A row of sixteen glass capillaries leaves an oven through a slot in its side wall, on the way to a detector. This piece lines the slot's floor, so that the oven door can close the slot on the capillaries without breaking them or leaking air.

Datum: the slot's floor at its oven end, on the row's centreline.

- The slot is 29 mm high at the oven end, narrows at 45° to 13 mm within 8 mm, and runs on to 34 mm.
- The capillaries are 0.34 mm thick, at 0.36 mm pitch. With the door open they run 4 mm above the floor.
- The shut door's tongue, 12 mm high, covers 9 to 13 mm from the oven end and stops 4 mm above the floor. It has its own soft pad, 3 mm thick.
- Oven air is at 20 to 60 °C.
- The door opens at each array change.
- Yearly need: 400.

Only something soft can close round sixteen separate glass fibres, so this is a flat piece of self-adhesive sponge, cut to outline.

The thickness follows from the shut door. Its tongue leaves 4 mm above the floor for two pads. At 3 mm each they are squeezed by a third, to 2 mm, and the sponge fills in round the capillaries. With the door open, the row clears this pad by 0.8 mm, so an array can be laid in freely.

The outline is the slot's own, so that the sponge meets the walls above and below. A pad only as high as the tongue, 12 mm, would leave a slit of 0.5 mm along each wall, and the shut slot would leak there. Sponge gives, so it is cut full rather than scant. It is 13 mm high in the straight part, more than twice the 5.7 mm height of the capillary row. Toward the oven it flares to 29 mm, so capillaries that fan out there still lie over sponge and not over a hard edge.

It runs 32 mm along the slot, well past the tongue on both sides.

As drawn, the shut slot still leaks a little air, and this pad can't cure that alone. The tongue and the door's pad are 12 mm high in a slot of 13 mm, which leaves a slit of 0.5 mm above and below them. The door's designer is therefore asked for two things. The door's pad is to be 14 mm high, so that it wipes the slot's walls. The pads do not reach the slits beside the tongue itself, so its upper and lower sides are each to be lined with 1 mm of soft sponge, from the door's pad back to the slot's mouth. Squeezed to 0.5 mm, this lining shuts them. Without both, the shut slot still leaks a little air.

The model, in build123d:

```python
"""Array pad, drawn where it sits in the instrument.

The brief's datum is at (104, 44, 447). The slot's floor stands upright: its height
runs along Z, the pad rises from it toward -Y, and the oven lies toward +X.
"""

from build123d import *

ARRAY_Y = 40
CELL_Z = 447


def outline(corners):
    """A face through corners (u, v) or (u, v, radius)."""
    with BuildSketch(mode=Mode.PRIVATE) as sketch:
        Polygon(*[c[:2] for c in corners], align=None)
        for u, v, *radius in corners:
            if any(radius):
                fillet(sketch.vertices().sort_by_distance((u, v, 0))[0], *radius)
    return sketch.face()


def slab(plane, shape, span, mode=Mode.ADD):
    """Extrudes a face or list of corners, drawn on a main plane, between two coordinates."""
    way, face = Vector(*map(abs, plane.z_dir)), outline(shape) if isinstance(shape, list) else shape
    extrude(Pos(way * min(span)) * plane.location * face, max(span) - min(span), dir=way, mode=mode)


with BuildPart() as seal:
    # Fills the slot from wall to wall
    slab(Plane.XZ, [(72, CELL_Z - 6.5), (96, CELL_Z - 6.5), (104, CELL_Z - 14.5), (104, CELL_Z + 14.5), (96, CELL_Z + 6.5), (72, CELL_Z + 6.5)], (ARRAY_Y + 1, ARRAY_Y + 4))

result = seal.part
```
